Each arm of our spraying drone ends in a lamp. Your part closes the arm's tube and carries the lamp's board and lens.

The tube's end face is the datum, with z outward. The tube is 40 mm outside and 36 mm inside, and it is free of other parts for 30 mm inward. A clamp round it, 48 mm across, ends at the same face. The speed controller's case on top of the clamp reaches up to 10 mm past that face, and its flat underside lies 23 mm above the tube's axis; stay below 46 mm across, so that your part passes under it. The board is a disc, 33 mm across and 1.6 mm thick, with two 2.5 mm holes 24 mm apart. Its 2 mm lead comes through the tube. The lens is a clear cup whose open end is 40.7 mm across outside and grows to 40.8 mm over the first 5.5 mm. It should be held over that length and be bonded in.

Expect rain, pesticide mist and steady vibration, with little load. 18,000 a year, six a drone.

The part is a stepped plug in PA6-GF30, which is light and shrugs off the mist. Its ring-shaped spigot reaches 10 mm into the tube. It is 35.9 mm across with a tapered tip, so it starts easily and leaves a thin gap for adhesive. A shoulder 45.2 mm across stops on the tube's end and passes under the controller's case with 0.4 mm to spare.

Outside the shoulder is a cup, 8 mm high with a 2.5 mm floor. That leaves 5.5 mm of wall round the lens. The seat is 40.84 mm across at the floor and opens slightly toward the rim, so the 40.7 mm lens drops in with about 0.1 mm of bond gap.

Two 2.4 mm pins place the board, and a 12 mm hole in the floor lets the lead through with room to spare. Walls are about 2 mm. The mould parts at the shoulder, and both halves draw straight off, without slides.

CAD program (CadQuery, mm):

```python
"""Lamp holder. Plugs the tube's end; z outward."""

import cadquery as cq

SIDES = (1, -1)
TUBE_D, TUBE_WALL = 40, 2
LAMP_D = 48
LAMP_HOLDER_L = 8
LAMP_SEAT_D = 41

LAMP_PLUG_R, LAMP_PLUG_L, LAMP_FLOOR = TUBE_D / 2 - TUBE_WALL - 0.05, 10, 2.5
LAMP_PINS = [(side * 12, 0) for side in SIDES]

r, plug, seat = LAMP_D / 2 - 2, LAMP_PLUG_R, LAMP_SEAT_D / 2 - 0.08
holder = (
    cq.Workplane("XZ")
    .polyline([(6, 0), (plug - 2.2, 0), (plug - 2, -LAMP_PLUG_L), (plug - 0.8, -LAMP_PLUG_L), (plug - 0.15, 1 - LAMP_PLUG_L), (plug, 0), (r + 0.6, 0),
               (r + 0.4, LAMP_HOLDER_L), (seat + 0.1, LAMP_HOLDER_L), (seat, LAMP_FLOOR), (6, LAMP_FLOOR)])
    .close()
    .revolve(360, (0, 0), (0, 1))
)
pins = cq.Workplane("XY").workplane(offset=LAMP_FLOOR).pushPoints(LAMP_PINS).circle(2.4 / 2).extrude(2.5)

result = holder.union(pins)
```
